The two front knuckles of a platform have to steer together, and I need the bar between their steering arms. The arm eyes are 1,310 mm apart.

Bought clevis ends fit the eyes. Each has a male M24 × 2 thread that starts 70 mm from the eye and is 70 mm long, with a 12 mm lock nut. The fitter must be able to set the toe with them.

If a wheel jams against a kerb near full lock, one steering cylinder can put about 28 kN through the bar, pushing or pulling. Stones and mud hit it. One per machine, 400 a year.

Push is the case to size for, because a long bar buckles before it crushes. A solid 38.1 mm bar over 1,310 mm holds π² × 210,000 × 103,400 / 1,310² = 125 kN, more than four times the load. The thread of the clevis end is the smallest section: 28,000 / 384 mm² = 73 MPa.

The bar is 1,110 mm long, so each end starts 100 mm from its eye. That puts 40 mm of thread in the bar and leaves 30 mm outside for the lock nut and adjustment. The holes are 55 mm deep, which leaves room to screw each end further in. Round the thread, 7 mm of wall remains.

A thinner-walled tube would need welded-in threaded ends. Solid S355 bar only needs sawing, tapping at both ends and paint.

The model, in FreeCAD:

```python
"""Tie rod."""

import FreeCAD as App
import Part
from FreeCAD import Vector

KING_X = 720
TIE_EYE = (-65, -300)
TIE_ROD, TIE_THREAD, TIE_DEPTH, TIE_END = 38.1, 24, 55, 100  # M24 x 2; the ends screw in and out to set the toe

x = KING_X + TIE_EYE[0] - TIE_END
X_AXIS = Vector(1, 0, 0)

rod = Part.makeCylinder(TIE_ROD / 2, x, Vector(0, 0, 0), X_AXIS)
thread = Part.makeCylinder(TIE_THREAD / 2, TIE_DEPTH, Vector(x - TIE_DEPTH, 0, 0), X_AXIS)
half = rod.cut(thread)

result = half.fuse(half.mirror(Vector(0, 0, 0), X_AXIS))
Part.show(result)
```
